Inside a nodding robot head, one frame ties face display, head shell and tilt drive together. We need 150 a year.

Datum: the tilt axis, which runs left to right, and the head's mid-plane.
- Left: a servo horn, its face 53 mm out, with a centre screw and four M3 threads on a 14 mm circle, at 45 degrees to the vertical.
- Right: a flanged bearing F688 (8 × 16 × 5, flange 1.1 thick), with the inner side of its flange 55 mm out. Its outer ring is yours to hold.
- Display: 114 × 184 × 8 mm, its back 66 ahead of the axis and its centre 62 above. It has M3 threads at 70 × 110 and a plug in the middle of its back.
- Shell ribs: they lie against you 55 mm out on each side. M4 screws enter from outside at 44 ahead and 36 up, and at 32 ahead on the axis's level.

The head weighs 1.5 kg and nods 10 degrees each way. The servo stalls at 2 N m. A servo bracket fills the space between the sides.

Everything here fastens to three faces: two sides and a front. That is a U, so I cut one blank from 2 mm aluminium 5052 by laser and bend it twice. It is 110 mm over the sides, which puts the outer faces on the ribs and the left inner face on the horn.

The sides are 64 mm high, enough for the tilt axis and both rib screws. The front rises further, as an 88 × 128 mm plate behind the display, with a 36 × 20 mm window for the plug.

Two millimetres is too thin for an M4 thread, so the rib screws enter clinch nuts in 5.4 mm holes.

At stall the horn's four screws carry 2,000 / (4 × 7) = 71 N each, which is 71 / (3 × 2) = 12 MPa on the sheet.

The idler's seat must line up with the horn, and bending moves holes. The laser therefore cuts it to only 15 mm, and it is bored after bending, in line with the horn's centre hole, to 16.05 mm, with room for retaining compound. A reamer would follow the moved hole. The bearing's flange takes the inward thrust.

The part in build123d (millimetres):

```python
"""Head frame, drawn where it sits in the robot: the tilt axis lies at y = -14, z = 1400; the front is -y, left is +x and up is +z."""

import math
from build123d import *

NECK_Y = 8
CLEAR = {3: 3.4, 4: 4.5, 5: 5.5, 6: 6.6, 8: 9, 10: 10.5}
CLINCH_HOLE = {4: 5.4, 5: 6.4}
SERVO_HORN = 17
HORN_PCD = 14
HORN_BORE = 6
TILT_Y = NECK_Y - 22
TILT_Z = 1400
LIGHT_T = 2
LIGHT_BEND = 2
YOKE_HALF = 36
FRAME_HALF = YOKE_HALF + SERVO_HORN + LIGHT_T
FRAME_SCREWS = [(-58, 1436), (-46, 1400)]
IDLER_BEARING = 16
IDLER_SEAT = IDLER_BEARING + 0.05  # with room for retaining compound
FACE_Y = -88
FACE_Z = 1462
FACE_T = 8
FACE_SCREWS = (70, 110)
FAR = 700  # further than any piece reaches from its sketch


def sin(angle):
    return math.sin(math.radians(angle))


def cos(angle):
    return math.cos(math.radians(angle))


def ring_of(radius, angles):
    return [(radius * cos(a), radius * sin(a)) for a in angles]


def facing(at, way, x_way=None):
    """The place of something whose z axis points that way."""
    return Plane(at, x_dir=x_way or ((1, 0, 0) if abs(Vector(way).X) < 0.5 else (0, 0, 1)), z_dir=way).location


def folded(points, thickness, radius, width, plane):
    """A strip along these corners, with its thickness to their left and this inside radius, centred on the plane."""
    corner = [Vector(p) for p in points]
    left = [Vector(0, 0, 1).cross((b - a).normalized()) for a, b in zip(corner, corner[1:])]
    outer = [p + (a + b) * (thickness / (1 + a.dot(b))) for p, a, b in zip(corner, left[:1] + left, left + left[-1:])]
    with BuildPart() as strip:
        with BuildSketch(plane) as section:
            Polygon(*[(p.X, p.Y) for p in corner + outer[::-1]], align=None)
            for k in range(1, len(corner) - 1):
                turns_left = left[k - 1].cross(left[k]).Z > 0
                for point, inside in ((corner[k], not turns_left), (outer[k], turns_left)):
                    fillet(section.vertices().sort_by_distance(point)[0], radius if inside else radius + thickness)
        extrude(amount=width / 2, both=True)
    return strip.part


TILT_SERVO = facing((YOKE_HALF, TILT_Y, TILT_Z), (1, 0, 0), (0, 0, -1))
HORN_HOLES = ring_of(HORN_PCD / 2, (45, 135, 225, 315))

web, low, top, back = FACE_Y + FACE_T, TILT_Z - 16, FRAME_SCREWS[0][1] + 12, TILT_Y + 16
with BuildPart() as frame:
    add(folded([(-FRAME_HALF, back), (-FRAME_HALF, web), (FRAME_HALF, web), (FRAME_HALF, back)], LIGHT_T, LIGHT_BEND, top - low, Plane.XY.offset((low + top) / 2)))
    with BuildSketch(Plane.XZ.offset(-web)):
        with Locations((0, FACE_Z)):
            RectangleRounded(FACE_SCREWS[0] + 18, FACE_SCREWS[1] + 18, 6)
    extrude(amount=-LIGHT_T)
    with BuildSketch(Plane.XZ.offset(-web)):
        with Locations((0, FACE_Z)):
            RectangleRounded(36, 20, 4)  # the display's plug
            with GridLocations(*FACE_SCREWS, 2, 2):
                Circle(CLEAR[3] / 2)
    extrude(amount=-LIGHT_T, mode=Mode.SUBTRACT)
    with BuildSketch(Plane.YZ):
        with Locations(*FRAME_SCREWS):
            Circle(CLINCH_HOLE[4] / 2)
    extrude(amount=FAR, both=True, mode=Mode.SUBTRACT)
    with Locations(TILT_SERVO * Pos(0, 0, SERVO_HORN)):
        Hole(HORN_BORE / 2, LIGHT_T)
        with Locations(*HORN_HOLES):
            Hole(CLEAR[3] / 2, LIGHT_T)
    with Locations(facing((-FRAME_HALF, TILT_Y, TILT_Z), (-1, 0, 0))):
        Hole(IDLER_SEAT / 2, LIGHT_T)

result = frame.part
```
